Behind the ball of a prosthetic foot, one link in each of five sole chains must let the toes rise by 65 degrees while it passes on the chain's end thrust of 400 N, or 1.1 kN at worst; this is one 5.75 mm half of it. Its front M2.5 screw is the datum: the second screw lies 15.5 mm behind and 2 mm above, the link in front ends in a round knuckle of 4.2 mm radius centred 11.8 mm ahead and 0.5 mm above, the ground is 8 mm below, and a 1.5 mm cord winds round a metal saddle in that knuckle, 2.2 mm thick and proud of it by 0.3 mm at its nose and 1.4 mm on top at the neck, enters about 3 mm below the datum, stays within 0.5 mm of that height as the toes rise, and leaves 3.6 mm below the rear screw. Rubber elastics pull 5.6 mm below the front screw and 5.6 mm above the rear one, where the next joint bends 20 degrees the other way; 100 halves a year, used wet and gritty.

The two joints open in opposite directions, so the front elastic's eye lies at the sole and the rear one on top.

The front is a socket of 4.3 mm radius, 0.1 mm larger than the knuckle. Its bearing wedge is 3 mm wide in each half and spans 103 degrees, a chord of 6.6 mm. The thrust of 400 N gives 400 / (6 × 6.6) = 10 MPa, and 1.1 kN gives 28, which PA12 carries.

The cord passes under the front screw, against a roof of 14 mm radius. Ahead of that the channel is open upward for the saddle, whose nose reaches 0.2 mm past the socket's face and swings down through the channel as the toes rise. At 65 degrees the saddle's upper edge also comes 0.9 mm past that face, at the socket's top. At the rear it rides over a hump of the same radius.

The rear end has a rolling nose, a tooth for shear and a 1.1 mm side wall that laps over the next link. The middle is hollow behind a 1 mm wall. Sintering makes the socket, channel and pockets in one go without tooling.

The model, in FreeCAD:

```python
"""Turning link head half."""

import math
import FreeCAD as App
import Part
from FreeCAD import Vector

LINK_W = 11.5
HALF_W = LINK_W / 2
FACE, FACE_GAP = 7, 0.1  # from a screw to the link's flat end face; two faces meet when their joint is straight
WIDE_SPAN = 15.1
TURN_SPAN = 15.5
ROLLER_DROP = 2  # the joint behind the ball link lies lower, and opens upward
PAD_Z = -10
NOSE_R, NOSE_Z = 2, -4  # the links roll on these noses, just under the tendon, so that its pull holds the toes straight
TOOTH_ROOT, TOOTH_ROOT_R, TOOTH_TIP, TOOTH_TIP_R, TOOTH_HALF_W = (6.5, 0.8), 1.7, (9.2, 0.3), 1.4, 2.25  # from a link's rear screw; it keeps the next link in line
KNUCKLE, KNUCKLE_R, SOCKET_ANGLES = (3.3, 0.5), 4.2, (-45, 58)  # from the ball link's rear screw; the turning link's socket turns on it
PRINT_PLAY = 0.25
LUG_END_R = 1.2
LINK_EDGE_R = 0.6
FLANGE_R, FLANGE_T, RECESS_R, RECESS_T = 8.3, 1.1, 5.5, 1.3  # a side wall of each link laps over the next
LUG_Y, LUG_Z, LUG_R, LUG_BORE = 3, 5.6, 2.75, 2.7
LUG_TOP = LUG_Z + LUG_R
CONE_ROOM = 4.1
LINK_SCREW_HOLE = 2.7
HEAD_BORE = 5
HEAD_DEPTH = 2.7
PEG_D, PEG_L = 2, 1.2  # pegs on the head half locate the nut half
CORE_WALL = 1
CORE_END = 3.7
CORE_TOP = 2.3
TENDON_D = 1.5
SLOT_HALF_W, SLOT_FLOOR, SLOT_ROOF = 1.2, -4.35, -2.3  # the tendon's channel under the screws
LOW_TENDON_Z = SLOT_ROOF - TENDON_D / 2
FAIRLEAD_R = 14
SOLE_HUMP_X, SOLE_HUMP_ROOT_R = 1, 1  # the sole's humps bear the stone under a link: they lie where the link is deep, and both halves carry them
SOLE_HUMP_ENDS = (-CORE_END - 0.5, SLOT_FLOOR - 0.7), (FACE + 1, SLOT_FLOOR - 1.8)  # of the channel's floor, from the screw toward the joint
CONE_L = 3.4
TAIL_L = 2.2


def polar(centre, r, angle):
    return centre[0] + r * math.cos(math.radians(angle)), centre[1] + r * math.sin(math.radians(angle))


def shifted(a, b):
    return a[0] + b[0], a[1] + b[1]


def bearing(a, b):
    return math.degrees(math.atan2(b[1] - a[1], b[0] - a[0]))


def roller(centre, r):
    """A circle that an outline wraps round; with a negative radius it lies outside the outline."""
    return *centre, r, "wrapped"


def tangent(a, ra, b, rb):
    """The slope of the line that touches two circles, which lie to its left if their radii are positive."""
    return bearing(a, b) + math.degrees(math.asin((ra - rb) / math.dist(a[:2], b[:2])))


def outline(*corners):
    """A closed profile through sharp corners (x, z), rounded corners (x, z, radius) and rollers."""
    pairs = list(zip(corners, corners[1:] + corners[:1]))
    sense = math.copysign(1, sum(a[0] * b[1] - a[1] * b[0] for a, b in pairs))
    radius = lambda c: sense * c[2] if len(c) == 4 else 0
    slopes, bends = [tangent(a, radius(a), b, radius(b)) for a, b in pairs], []
    for c, come, go in zip(corners, slopes[-1:] + slopes, slopes):
        if r := radius(c):
            turn = (go - come) % math.copysign(360, r)
            bends.append([polar(c, r, come + turn * k / 2 - 90) for k in range(3)])
        elif len(c) == 3:
            turn = (go - come + 180) % 360 - 180
            r = math.copysign(c[2], turn)
            centre = polar(c, r / math.cos(math.radians(turn / 2)), come + turn / 2 + 90)
            bends.append([polar(centre, r, come + turn * k / 2 - 90) for k in range(3)])
        else:
            bends.append([c])
    bends = [[Vector(p[0], p[1], 0) for p in bend] for bend in bends]
    edges = []
    for bend, following in zip(bends, bends[1:] + bends[:1]):
        if len(bend) == 3:
            edges.append(Part.Arc(*bend).toShape())
        edges.append(Part.LineSegment(bend[-1], following[0]).toShape())
    return Part.Face(Part.Wire(edges))


def prism(sketch, y0, y1):
    """Extrudes a side-view sketch from y0 to y1."""
    upright = App.Placement(Vector(0, y0, 0), App.Rotation(Vector(1, 0, 0), 90))
    return sketch.transformed(upright.toMatrix()).extrude(Vector(0, y1 - y0, 0))


def rod_x(x0, x1, y, z, d):
    return Part.makeCylinder(d / 2, abs(x1 - x0), Vector(min(x0, x1), y, z), Vector(1, 0, 0))


def rod_y(centre, y0, y1, d):
    return Part.makeCylinder(d / 2, y1 - y0, Vector(centre[0], y0, centre[1]), Vector(0, 1, 0))


def link_blank(profile):
    blank = prism(profile, -HALF_W, 0)
    return blank.makeFillet(LINK_EDGE_R, [e for e in blank.Edges if e.CenterOfMass.y < -HALF_W + 0.01])


def link_end(screw, way, top=LUG_TOP):
    """Corners of a link's end: the top of its flat face, and the nose under it."""
    return shifted(screw, (way * FACE, top)) + (LUG_END_R,), roller(shifted(screw, (way * (FACE - NOSE_R), NOSE_Z)), NOSE_R)


def along_link(section, x0, x1, screw, up):
    """A (y, z) section, given for a lug on top, extruded from x0 to x1."""
    profile = outline(*[(y, screw[1] + up * z, *r) for y, z, *r in section])
    across = App.Placement(Vector(min(x0, x1), 0, 0), App.Rotation(Vector(1, 1, 1), 120))
    return profile.transformed(across.toMatrix()).extrude(Vector(abs(x1 - x0), 0, 0))


def lug(screw, way, up=1, room=CONE_L + TAIL_L + 1):
    """The eye for an elastic, from the screw to the joint's face, and the pocket behind it for cone and tail."""
    x, wall, floor, far = screw[0], CONE_ROOM / 2 - LUG_Y, LUG_Z - CONE_ROOM / 2, 12
    side, top = -HALF_W - 0.1, LUG_TOP + 0.1
    return [
        rod_x(x - way, x + way * (FACE + 1), -LUG_Y, screw[1] + up * LUG_Z, LUG_BORE),
        along_link([(-far, floor), (wall, floor, 2), (wall, far), (-far, far)], x, x - way * room, screw, up),
        along_link([(side, floor), (side, top, LUG_R + 0.2), (-1, top), (-1, far), (-far, far), (-far, floor)], x - way, x + way * (FACE + 1), screw, up),
    ]


def flange(screw, up=1, depth=4.9):
    """The side wall on a link's rear end."""
    x, z = screw
    wall = outline(*[(x + u, z + up * v) for u, v in ((0, 1.2), (7.4, 1.2), (9.5, -1), (9.5, -depth), (0, -depth))])
    return rod_y(screw, -HALF_W, -HALF_W + FLANGE_T, 2 * FLANGE_R).common(prism(wall, -HALF_W, -HALF_W + FLANGE_T))


def recess(screw, up=1, flare=0):
    """The step in a link's front end that takes its neighbour's side wall."""
    x, z = screw
    step = outline(*[(x + u, z + up * v, *r) for u, v, *r in ((-11, 2.2 + flare), (-RECESS_R, 2.2), roller((0, 0), -RECESS_R), (1, -7.8), (1, -12), (-11, -12))])
    return prism(step, -HALF_W, -HALF_W + RECESS_T)


def tooth(screw):
    return prism(outline(roller(shifted(screw, TOOTH_ROOT), TOOTH_ROOT_R), roller(shifted(screw, TOOTH_TIP), TOOTH_TIP_R)), -TOOTH_HALF_W, 0)


def tendon_slot(*corners):
    return prism(outline(*corners), -SLOT_HALF_W, 0)


def sole_hump(screw, way):
    """The tendon's channel from the core over the hump and out of the link's end, with its floor filleted into the wall."""
    inner, outer = [shifted(screw, (way * u, v)) for u, v in SOLE_HUMP_ENDS]
    hump, roof = shifted(screw, (way * SOLE_HUMP_X, SLOT_FLOOR - FAIRLEAD_R)), screw[1] + SLOT_ROOF
    channel = prism(outline(inner, roller(hump, -FAIRLEAD_R), outer, (outer[0], roof), (inner[0], roof)), -SLOT_HALF_W, 0)
    floor_edges = [
        e for e in channel.Edges
        if e.CenterOfMass.y < -SLOT_HALF_W + 0.01 and e.CenterOfMass.z < roof - 0.1 and e.BoundBox.XLength > 0.01
    ]
    return channel.makeFillet(SOLE_HUMP_ROOT_R, floor_edges)


def fastenings(part, screws, pegs):
    """A head half has the counterbores and pegs."""
    for peg in pegs:
        part = part.fuse(rod_y(peg, 0, PEG_L, PEG_D))
    for screw in screws:
        part = part.cut(rod_y(screw, -HALF_W, -HALF_W + HEAD_DEPTH, HEAD_BORE))
        part = part.cut(rod_y(screw, -HALF_W, 0, LINK_SCREW_HOLE))
    return part


def core(*corners):
    return prism(outline(*[(x, z, 0.8) for x, z in corners]), -HALF_W + CORE_WALL, 0)


TURN_SCREWS = ((0, 0), (TURN_SPAN, ROLLER_DROP))
WIDE_FACE = (WIDE_SPAN - FACE_GAP) / 2


def turning_half():
    """The link behind the ball link: its front lug lies at the sole, under the socket, and its rear lug on top."""
    front, rear = TURN_SCREWS
    tread, top, pole, pegs = PAD_Z + ROLLER_DROP, ROLLER_DROP + LUG_TOP, shifted(KNUCKLE, (-WIDE_SPAN, 0)), [(4.8, 6.6), (11.4, -6)]
    chin, horns = (-WIDE_FACE, -3.1), [polar(pole, KNUCKLE_R, angle) for angle in SOCKET_ANGLES]
    profile = outline((-WIDE_FACE, tread, LUG_END_R), (14.8, tread, 1), (16.2, -5.6), *link_end(rear, 1)[::-1], (2.8, top, 1.8), (1.4, FACE), roller(front, FACE), chin)
    part = link_blank(profile)
    part = part.fuse(prism(outline(*horns, roller(front, FACE), chin), -HALF_W + RECESS_T, -SLOT_HALF_W - PRINT_PLAY))
    part = part.cut(rod_y(pole, -HALF_W, 0, 2 * (KNUCKLE_R + FACE_GAP)))
    for tool in lug(front, -1, up=-1, room=8) + lug(rear, 1):
        part = part.cut(tool)
    part = part.cut(sole_hump(rear, 1))
    part = part.fuse(flange(rear))
    part = part.cut(recess(front, up=-1, flare=2.5))
    part = part.fuse(tooth(rear))
    part = part.cut(tendon_slot((-9, LOW_TENDON_Z), (TURN_SPAN - CORE_END, LOW_TENDON_Z), shifted(rear, (0, SLOT_ROOF)), (0, SLOT_ROOF - 0.1, FAIRLEAD_R), (-3.4, SLOT_ROOF + 0.4, 1), (-3.4, 3.4, 3), (1.8, 3.4), (1.8, 11), (-9, 11)))
    part = part.cut(rod_x(-9, TURN_SPAN - CORE_END, 0, LOW_TENDON_Z, 2 * SLOT_HALF_W))
    part = part.cut(core((CORE_END, -CORE_TOP), (TURN_SPAN - CORE_END, -CORE_TOP), (TURN_SPAN - CORE_END, CORE_TOP + ROLLER_DROP), (CORE_END, CORE_TOP + ROLLER_DROP)))
    return fastenings(part, TURN_SCREWS, pegs).removeSplitter()


result = turning_half()
Part.show(result)
```
